- Turns the load disc of a rack-carrying robot through the toothed ring of a slewing bearing.
- The ring has 160 straight teeth, module 3, 20°, induction hardened. Its axis is 273 mm from the pinion's.
- Heights are from the collar on the upright reducer shaft: the ring's teeth lie from 2.5 to 24.5 mm above it.
- The shaft is 22 mm in diameter and stands 23.5 mm above the collar, with a round-ended key 6 mm wide and 21 mm long over its ends. A washer and screw on its end clamp whatever sits there.
- A fixed guard leaves 77 mm of diameter round the shaft.
- Torque: 110 N m, the reducer's rating, reversing often. The disc must also hold still against it.
- 800 needed yearly.

A 273 mm centre distance at module 3 means 182 teeth in all, so the pinion has 22. Its tips are 72 mm across and clear the guard by 2.5 mm all round.

It is 24 mm wide, half a millimetre more than the shaft's free length. The end washer therefore clamps the pinion against the collar and does not bottom on the shaft. The teeth overlap the ring's by 21.5 mm.

At 110 N m the tooth force is 110/0.033 = 3.3 kN. Root bending is 3,300/(21.5 × 3 × 0.33) = 155 MPa. Each pinion tooth meets the ring seven times per turn of the disc, so the pinion wears first. I make it of 16MnCr5, turned, hobbed, hardened and ground.

The key's round ends leave 15 mm of straight flank, which sees 2 × 110,000/(22 × 2.5 × 15) = 267 MPa. A plain C45 key yields at some 400 MPa and has little in hand for a torque that reverses often, so the shaft needs a key of 42CrMo4, quenched and tempered. The teeth are cut 0.2 mm thin for backlash.

The model, in build123d:

```python
"""Turn pinion."""

import math
from collections import namedtuple
from build123d import *

def at(radius, degrees):
    return radius * math.cos(math.radians(degrees)), radius * math.sin(math.radians(degrees))


Reducer = namedtuple("Reducer", "ratio body length shaft collar tip")  # collar and tip stand out from the face
LIFT_REDUCER = Reducer(120, 115, 130, 25, 23, 74.5)
TURN_REDUCER = Reducer(25, 90, 132, 22, 20.5, 44)
KEYS = {19: (6, 6, 3.5, 2.8), 22: (6, 6, 3.5, 2.8), 25: (8, 7, 4, 3.3), 30: (8, 7, 4, 3.3), 35: (10, 8, 5, 3.3)}  # DIN 6885: width, height, depth in shaft and hub
LIFT_BEARING = (25, 52, 15)
MODULE = 3
BACKLASH = 0.2
PINION_BOSS_R = 15.5
TURN_PINION = 22
CHAMFER = 0.5  # lead-in of every bore and spigot
UP = (0, 0, 1)


def revolved(profile):
    """A solid about Z through (radius, z) corners."""
    return Solid.revolve(Face(Wire.make_polygon([(r, 0, z) for r, z in profile])), 360, Axis.Z)


def slab(width, height, corner=0):
    """A rectangle about the origin; with the largest corner it is a slot or a circle."""
    with BuildSketch(mode=Mode.PRIVATE) as outline:
        if width == height == 2 * corner:
            Circle(corner)
        elif min(width, height) == 2 * corner:
            SlotOverall(max(width, height), 2 * corner, rotation=90 * (height > width))
        elif corner:
            RectangleRounded(width, height, corner)
        else:
            Rectangle(width, height)
    return outline.sketch.face()


def prism(face, plane, length, start=0.0):
    return Solid.extrude(plane.offset(start) * face, plane.z_dir * length)


def gear_outline(teeth):
    """Involute teeth of 20 degrees, the first on +X."""
    pitch = MODULE * teeth / 2
    base, tip, root = pitch * math.cos(math.radians(20)), pitch + MODULE, pitch - 1.25 * MODULE
    involute = lambda r: math.sqrt(max(r / base, 1) ** 2 - 1) - math.acos(min(base / r, 1))
    half = lambda r: math.degrees((math.pi * MODULE / 2 - BACKLASH) / (2 * pitch) + involute(pitch) - involute(r))
    start, edges = max(base, root), []
    radii = [start + (tip - start) * share for share in (0, 0.15, 0.4, 0.7, 1)]
    for k in range(teeth):
        middle, step = 360 * k / teeth, 360 / teeth
        rising, falling = ([at(r, middle + way * half(r)) for r in radii[::-way]] for way in (-1, 1))
        feet = at(root, middle - half(start)), at(root, middle + half(start))
        edges += [Edge.make_line(feet[0], rising[0])] if base > root else []
        edges += [Edge.make_spline(rising), Edge.make_three_point_arc(rising[-1], at(tip, middle), falling[0]), Edge.make_spline(falling)]
        edges += [Edge.make_line(falling[-1], feet[1])] if base > root else []
        edges.append(Edge.make_three_point_arc(feet[1], at(root, middle + step / 2), at(root, middle + step - half(start))))
    return Face(Wire(edges))


def hub_keyway(bore, z0, z1):
    """A DIN 6885 keyway toward +X through a hub."""
    width, _, _, depth = KEYS[bore]
    add(prism(Pos((bore / 2 + depth) / 2, 0) * slab(bore / 2 + depth, width), Plane.XY, z1 - z0 + 2, z0 - 1), mode=Mode.SUBTRACT)


def peg(radius, length, where, along=UP, mode=Mode.ADD):
    add(Solid.make_cylinder(radius, length, Plane(where, z_dir=along)), mode=mode)


def bore_through(d, where, along, length):
    """A bore with a lead-in at each end."""
    r = d / 2
    side = [(r + CHAMFER, -1), (r + CHAMFER, 0), (r, CHAMFER), (r, length - CHAMFER), (r + CHAMFER, length), (r + CHAMFER, length + 1)]
    add(Plane(where, z_dir=along) * revolved([(0, -1), *side, (0, length + 1)]), mode=Mode.SUBTRACT)


def pinion_width(reducer):
    """Over its faces; it ends just beyond the shaft, or at the bearing on the shaft's end."""
    return reducer.tip - reducer.collar + 0.5 - LIFT_BEARING[2] * (reducer == LIFT_REDUCER)


teeth = TURN_PINION
reducer = TURN_REDUCER
boss = 0

width = pinion_width(reducer)
with BuildPart() as gear:
    extrude(gear_outline(teeth), width - boss, UP)
    peg(PINION_BOSS_R, width, (0, 0, 0))
    bore_through(reducer.shaft, (0, 0, 0), UP, width)
    hub_keyway(reducer.shaft, 0, width)

result = gear.part
```
